Please design the left side frame of a 25 kg underwater vehicle. It is also the skid and the bumper. Datum: the floor at mid-length; (aft, up).

- Deck, inside: eight M4 at height 231, pitch 53.5, the last 225.5 aft.
- Bottom plate, inside: six M4 at height 16, in threes of pitch 14 about −55 and 147.
- Thruster feet, inside: M4 at −192 and 226, heights 142 and 172; 40 N each. The thrusters need open water beside them.
- Light pod, outside: radius 44 about (−243, 262), M4 from inside at (−278, 262) and (−231, 295).
- Tool pivot at (−128, 36.5): a 10 mm bush from inside; the pin's 12 × 3 head must not stand out.
- Trim weights, outside: M5 threads at (−176.5, 48), (−102.5, 23), (138, 27), (210, 48).
- Tool actuator's foot, inside the right frame only: four M4 at 92 and 116, heights 23 and 35. Both frames get the same holes.
- Accessories: four M4 with sunk heads at (57, 292), (−82, 292), (55, 240), (−81.5, 240), and 20 plain holes of 3.4 to 6 mm where the plate has room.

Sea water, knocks against concrete. 200 a year.

A flat plate takes knocks and carries every neighbour on its two faces. I use 10 mm 6061, laser-cut, then machined and anodised. Ten millimetres gives the trim screws two diameters of thread and sinks the M4 heads flush.

The outline is 547 mm long and 306 mm high. Its rounded nose follows the light pod. Below, it runs into a skid with lifted ends, so that it slides over edges. One large window between skid and deck rail leaves the thrusters' water free. The uprights beside it are about 40 mm wide, with the thruster screws near their middle.

The upper part is cut into a truss. Five pockets, 7.5 mm deep, in the top rail's inner face save about 0.12 kg and leave a smooth outer face.

The pivot hole is 10 mm, with a recess of 13 × 4 mm that hides the pin's head. The light pod's two screws are countersunk from inside.

The part in CadQuery (millimetres):

```python
"""Left side plate, lying flat: x runs aft, y runs up, and the outer face is z = 0."""

import math
import cadquery as cq

SIDE_T = 10
DECK_Z = 226
DECK_T = 10
DECK_MID = DECK_Z + DECK_T / 2
NOSE_Y, TAIL_Y, NOSE_Z, NOSE_R = -243, 216, 262, 44
TAIL_NOTCH_R, TAIL_NOTCH_ANGLE = 3, 20
CORNER_BREAK = 1  # radius on the corners of notches that a hand meets
SIDE_POCKETS = [(-221, -108), (-75, -33), (-22, 50), (64, 128), (140, 216)]  # from and to, between the holes of the top rail's inner face
SIDE_POCKET_Z, SIDE_POCKET_W, SIDE_POCKET_R, SIDE_POCKET_DEEP = 294.5, 17, 6, 7.5
DECK_SCREWS_Y = [225.5 - 53.5 * k for k in range(8)]
TABS_Y = (-55, 147)
BOTTOM_SCREWS = [(y + 14 * k, 16) for y in TABS_Y for k in (-1, 0, 1)]
TRIM_SCREWS = [(-176.5, 48), (-102.5, 23)]
REAR_TRIM_SCREWS = [(210, 48), (138, 27)]
DUCT_Z = 157
DUCT_MID_Y = 17
ARM_SCREW_REACH = 209
ARM_SCREW_GAP = 30
LIGHT_STEP = 55
LIGHT_MOUNT_R = 35
PIVOT_Y = -128
PIVOT_Z = 36.5
PIVOT_SEAT = 10
PIVOT_HEAD = (13, 4)
FOOT_SCREWS = [(y, z) for y in (92, 116) for z in (23, 35)]
CLEARANCE = {2: 2.4, 2.5: 2.9, 3: 3.4, 4: 4.5, 5: 5.5, 6: 6.6}


def polar(r, angle):
    return r * math.cos(math.radians(angle)), r * math.sin(math.radians(angle))


def countersunk(work, d):
    """Clearance hole for an ISO 10642 screw."""
    return work.cskHole(CLEARANCE[d], 2 * 1.12 * d, 90)


def nearest(face, u, v, count=1):
    """The face's corners closest to (u, v)."""
    return sorted(face.Vertices(), key=lambda c: math.dist(c.toTuple(), (u, v, 0)))[:count]


def rounded(face, corners):
    """The face with each corner (u, v, r) rounded."""
    for u, v, r in corners:
        face = face.fillet2D(r, nearest(face, u, v))
    return face


def slab(face):
    """The face carried through the thickness of the plate."""
    return cq.Workplane(obj=cq.Solid.extrudeLinear(face, cq.Vector(0, 0, -SIDE_T)))


def window(*corners):
    """A cutter through corners (u, v, r), each rounded."""
    wire = cq.Wire.makePolygon([cq.Vector(u, v, 0) for u, v, r in corners], close=True)
    return slab(rounded(cq.Face.makeFromWires(wire), corners))


ARM_SCREWS = [(DUCT_MID_Y + end * ARM_SCREW_REACH, DUCT_Z + k * ARM_SCREW_GAP / 2) for end in (-1, 1) for k in (-1, 1)]
LIGHT_MOUNTS = [(NOSE_Y - u, NOSE_Z + v) for u, v in (polar(LIGHT_MOUNT_R, k * LIGHT_STEP) for k in (0, 2))]  # both above the deck
SKID_SCREWS = [(57, 292), (-82, 292), (55, 240), (-81.5, 240)]
SPARE_HOLES = {  # accessory mounts, by diameter
    6: [(47.5, 231), (-12.5, 231), (-192, 98), (-172, 32), (190.5, 34.5)],
    4.5: [(-177.5, 131.5), (-197.5, 131.5), (-177.5, 81.5), (-197.5, 81.5), (-263, 216)],
    3.4: [(-27.5, 291), (-102, 291), (134, 291), (135, 231), (136, 222), (-85, 222), (-102, 222), (-27.5, 231), (-197.5, 191), (-184.5, 151.5)],
}


def side_blank():
    middle, sill, head = (NOSE_Y + TAIL_Y) / 2, 238, 282.5
    notch_u, notch_v = polar(NOSE_R, TAIL_NOTCH_ANGLE)
    notch = (TAIL_Y + notch_u, NOSE_Z + notch_v)

    body = (
        cq.Workplane("XY")
        .moveTo(-206, 225)
        .threePointArc((-212, 150), (-193, 22))
        .lineTo(-113, 0)
        .lineTo(142, 0)
        .lineTo(220, 22)
        .threePointArc((245.5, 150), (238, 225))
        .close()
        .extrude(-SIDE_T)
    )
    rail = cq.Workplane("XY").center(middle, NOSE_Z).slot2D(TAIL_Y - NOSE_Y + 2 * NOSE_R, 2 * NOSE_R).extrude(-SIDE_T)
    lug = cq.Workplane("XY").center(-263, 219).slot2D(20, 14, 90).extrude(-SIDE_T)  # lifting lug
    opening = (
        cq.Workplane("XY")
        .moveTo(-168, 215.5)
        .threePointArc((-172, 141), (-160, 54))
        .lineTo(-112, 41)
        .lineTo(134, 41)
        .lineTo(194, 55)
        .threePointArc((205, 147), (202, 215.5))
        .close()
        .extrude(-SIDE_T)
    )
    tail_notch = cq.Workplane("XY").center(*notch).circle(TAIL_NOTCH_R).extrude(-SIDE_T)

    face = body.union(rail).union(lug).cut(opening).cut(tail_notch).faces(">Z").val()
    face = rounded(face, [
        (-193, 22, 22), (220, 22, 22), (-113, 0, 40), (142, 0, 40), (-207, 218, 8), (238, 224, 12), (-168, 215.5, 20), (202, 215.5, 20),
        (-160, 54, 14), (194, 55, 14), (-112, 41, 30), (134, 41, 30),
    ])
    face = face.fillet2D(CORNER_BREAK, nearest(face, *notch, count=2))

    blank = slab(face)
    blank = blank.cut(window((middle - 87, head, 4), (middle - 61, sill, 4), (middle + 61, sill, 4), (middle + 87, head, 4)))
    for s in (-1, 1):
        blank = blank.cut(window((middle + s * 99, head, 4), (middle + s * 73, sill, 4), (middle + s * 150, sill, 4), (middle + s * 176, head, 4)))
        blank = blank.cut(window((middle + s * 188, head, 4), (middle + s * 162, sill, 4), (middle + s * 251, sill, 22), (middle + s * 251, head, 22)))
    return blank


plate = side_blank()

for y0, y1 in SIDE_POCKETS:
    pocket = (
        cq.Workplane("XY", origin=((y0 + y1) / 2, SIDE_POCKET_Z, -SIDE_T))
        .box(y1 - y0, SIDE_POCKET_W, SIDE_POCKET_DEEP, centered=(True, True, False))
        .edges("|Z")
        .fillet(SIDE_POCKET_R)
    )
    plate = plate.cut(pocket)

plate = countersunk(
    plate.pushPoints([(y, DECK_MID) for y in DECK_SCREWS_Y] + BOTTOM_SCREWS + ARM_SCREWS + FOOT_SCREWS + SKID_SCREWS), 4
)
plate = plate.pushPoints(TRIM_SCREWS + REAR_TRIM_SCREWS).hole(5)
for d, spots in SPARE_HOLES.items():
    plate = plate.pushPoints(spots).hole(d)
plate = plate.pushPoints([(PIVOT_Y, PIVOT_Z)]).cboreHole(PIVOT_SEAT, *PIVOT_HEAD)

# the light mounts are countersunk from the inner face, where local y points down
inner = cq.Workplane(cq.Plane(origin=(0, 0, -SIDE_T), xDir=(1, 0, 0), normal=(0, 0, -1)))
plate = countersunk(plate.copyWorkplane(inner).pushPoints([(y, -z) for y, z in LIGHT_MOUNTS]), 4)

result = plate
```
